This part clamps a sealing insert onto a copper gasket, and turns about it by hand until six M6 x 35 bolts on a 58.7 mm circle pull it tight with 8 kN each. The insert is 48.2 mm across, 7.05 ±0.02 mm from knife tip to back, and flat on its back out to 47.2 mm; its tip must lie 0.65 ±0.05 mm behind this part's sealing face. A tube of 41.275 ±0.25 mm runs out behind. ISO 3669 asks for a rim of 69.85 ±0.75 mm, at least 12.5 mm of thickness, and a recess of 48.3 to 48.5 mm round the 48.15 mm gasket, which reaches 1 mm below the face. Helium must get to the gasket's edge when bolted to a 12.7 mm mate. The part stays in air, from -196 to 450 °C; 2,000 a year.

The face and the clamping shoulder set the knife's depth, so both are turned in one chucking, from 304L hollow bar. The recess is 7.05 + 0.65 = 7.7 mm deep, held to ±0.02 mm, and 48.35 mm across for 0.15 mm of play. A 0.3 mm chamfer leads it onto the insert.

The 43 mm bore clears the largest tube, 41.525 mm, and leaves 284 mm² of shoulder. At 48 kN that bears 169 MPa, about yield.

Thickness is 12.7 mm. Two such flanges, two washers and a nut take nearly 34 mm of the 35 mm bolt, so a much thicker ring is out. As a free ring it would yield beside the holes; it relies on the mating face to stop it dishing.

The six holes are milled at 6.8 mm to clear M6. Two grooves, 3.175 mm wide and midway between holes, are 1.5 mm deep, so they open 0.5 mm below the gasket for helium.

CAD program (build123d, mm):

```python
"""Bolt ring. Turns on the insert until the bolts draw its shoulder onto the insert's back."""

from build123d import *

RING_D = 69.9
RING_T = 12.7
BOLT_CIRCLE = 58.7
BOLT_COUNT = 6
BOLT_HOLE = 6.8  # clearance for M6 or 1/4 inch bolts
RECESS_D = 48.35  # 48.3 to 48.4; centres the insert and the copper gasket
RECESS_DEPTH = 7.7  # to the shoulder that clamps the insert
LEAK_W = 3.175  # 1/8 inch; two opposed grooves lead helium to the gasket
LEAK_DEPTH = 1.5
FIRST_HOLE = 180 / BOLT_COUNT  # the leak grooves lie midway between holes
RING_BORE = 43  # clears the tube
MOUTH_CHAMFER = 0.3  # leads the recess onto the insert's taper
SHOULDER_BREAK = 0.1
RING_CHAMFER = 0.6
VEE_DEPTH = 0.6  # 90 degree groove round the rim
VEE_Z = RING_T / 2
EDGE_BREAK = 0.2
ROOT_R = 0.2  # turned inside corners


def circles(builder, diameter):
    """The round edges of that diameter, lowest first."""
    rounds = builder.edges().filter_by(GeomType.CIRCLE)
    return rounds.filter_by(lambda edge: abs(2 * edge.radius - diameter) < 0.001).sort_by(Axis.Z)


with BuildPart() as ring:
    with BuildSketch():
        Circle(RING_D / 2)
        Circle(RING_BORE / 2, mode=Mode.SUBTRACT)
    extrude(amount=RING_T)
    chamfer(circles(ring, RING_D) + circles(ring, RING_BORE)[-1:], RING_CHAMFER)
    # Recess for the insert and the gasket
    with BuildSketch():
        Circle(RECESS_D / 2)
    extrude(amount=RECESS_DEPTH, mode=Mode.SUBTRACT)
    fillet(circles(ring, RECESS_D)[-1], ROOT_R)
    chamfer(circles(ring, RECESS_D)[0], MOUTH_CHAMFER)
    chamfer(circles(ring, RING_BORE)[0], SHOULDER_BREAK)
    # Vee groove round the rim
    with BuildSketch(Plane.XZ):
        with Locations((RING_D / 2, VEE_Z)):
            RegularPolygon(VEE_DEPTH, 4)
    revolve(axis=Axis.Z, mode=Mode.SUBTRACT)
    fillet(circles(ring, RING_D - 2 * VEE_DEPTH), ROOT_R)
    # Bolt holes
    with PolarLocations(BOLT_CIRCLE / 2, BOLT_COUNT, FIRST_HOLE):
        Hole(BOLT_HOLE / 2)
    chamfer(circles(ring, BOLT_HOLE), EDGE_BREAK)
    # Leak-check grooves
    with BuildSketch():
        Rectangle(RING_D, LEAK_W)
    extrude(amount=LEAK_DEPTH, mode=Mode.SUBTRACT)

result = ring.part
```
